- Job: closes one cheek of a robot's turret and holds the fixed end of the elbow drive's reducer there, with the drive's motor outside.
- Measured outward from the reducer's fixed end face: the cheek's outer face is at 18 mm, and a motor adapter plate, 250 across with a 70 spigot, must sit at 33 mm.
- Cheek: bore 296, twelve M12 threads on a 340 circle.
- Reducer: 240 across, twelve M16 threads on a 190 circle in four groups of three, 20° apart, grease ports at 111 radius. It is already in place between the cheeks when this piece is fitted from outside.
- Four M12 motor screws on a 200 circle end in this piece.
- Torque 4,250 N m steady, 11,000 at peak; 20 kN across the axis at rest, 55 at peak.
- 400 a year, indoors.

Only 15 mm separate the cheek's face from the motor's plate, so this can be a plain stepped disc: a 380 mm flange 15 mm thick, and a spigot of 295.8 mm that reaches 24 mm into the bore with 0.2 mm play.

In the middle the metal is 33 mm thick. That buries the M16 heads, so the adapter plate lies flat over them, and leaves the motor's M12 threads blind. A 6 mm recess takes the reducer's rim and centres it.

At peak, 11,000 N m on a 170 mm radius is 65 kN, or 5.4 kN a screw. The force across the axis adds up to 4.6 in the same peak, 10 kN on the worst screw. Each M12 holds about 8 kN by friction, so its neighbours must share the rest; that is to be tested.

Ductile iron stands the shocks of an emergency stop. Casting it near to shape leaves only the round faces to turn, and the holes to drill.

The two jacking holes in the flange are M8 threads, drilled 6.8 mm. Their screws bear on the cheek's face, midway between its own threads; in plain 8 mm holes no screw could push the plate off. The model shows every thread at its full width, so these measure 8 mm there.

The part in CadQuery (millimetres):

```python
"""Far plate. z points outward from the spigot's inner end; the reducer's end face is at z = 6."""

import math
import cadquery as cq

LEAD_IN = 0.5
PILOT_PLAY = 0.2
DRILL_POINT = 140
PITCH = {3: 0.5, 4: 0.7, 5: 0.8, 6: 1, 8: 1.25, 10: 1.5, 12: 1.75, 16: 2, 20: 2.5}
CLEAR = {3: 3.4, 4: 4.5, 5: 5.5, 6: 6.6, 8: 9, 10: 11, 12: 13.5, 16: 17.5}


def polar(r, angle):
    return (r * math.cos(math.radians(angle)), r * math.sin(math.radians(angle)))


MOTOR_CIRCLE = 200
MOTOR_SCREW = 12
FAR_BORE = 296
CARRIER_D = 240
PLATE_SCREWS = [polar(95, 90 * k + a) for k in range(4) for a in (-20, 0, 20)]
PLATE_TOP = 39
GREASE_WAYS = [polar(111, 10), polar(111, 260)]  # fill and drain, over the ports in the reducer's face

spigot_r = (FAR_BORE - PILOT_PLAY) / 2
flange_r = 380 / 2
recess_r = CARRIER_D / 2
bore_r = 70 / 2

# the turned plate, with a lead-in on each standing edge
plate = (
    cq.Workplane("XZ")
    .polyline([
        (spigot_r - LEAD_IN, 0),
        (spigot_r, LEAD_IN),
        (spigot_r, 24),
        (flange_r - LEAD_IN, 24),
        (flange_r, 24 + LEAD_IN),
        (flange_r, PLATE_TOP - LEAD_IN),
        (flange_r - LEAD_IN, PLATE_TOP),
        (bore_r + LEAD_IN, PLATE_TOP),
        (bore_r, PLATE_TOP - LEAD_IN),
        (bore_r, 6 + LEAD_IN),
        (bore_r + LEAD_IN, 6),
        (recess_r, 6),
        (recess_r, LEAD_IN),
        (recess_r + LEAD_IN, 0),
    ])
    .close()
    .revolve(360, (0, 0, 0), (0, 1, 0))
)

# a blind motor thread and its tapping drill, down from z = 0
thread_r = MOTOR_SCREW / 2
core = (MOTOR_SCREW - PITCH[MOTOR_SCREW]) / 2
deep = 24 + 2 * PITCH[MOTOR_SCREW]  # to the end of the drill's full diameter
motor_thread = (
    cq.Workplane("XZ")
    .polyline([
        (0, 1),
        (thread_r, 1),
        (thread_r, -24),
        (core, -24),
        (core, -deep),
        (0, -deep - core / math.tan(math.radians(DRILL_POINT / 2))),
    ])
    .close()
    .revolve(360, (0, 0, 0), (0, 1, 0))
    .val()
)

# threads are drawn at their full width
result = (
    plate.faces(">Z").workplane(origin=(0, 0, 0))
    # carrier screws
    .pushPoints(PLATE_SCREWS).cboreHole(CLEAR[16], 26, 17)
    # motor screws
    .polarArray(MOTOR_CIRCLE / 2, 45, 360, 4)
    .cutEach(lambda loc: motor_thread.moved(loc), True)
    # grease ways
    .pushPoints(GREASE_WAYS).hole(6)
    # plate screws
    .polarArray(170, 15, 360, 12).hole(CLEAR[12])
    # jacking threads
    .polarArray(170, 0, 360, 2).hole(8)
)
```
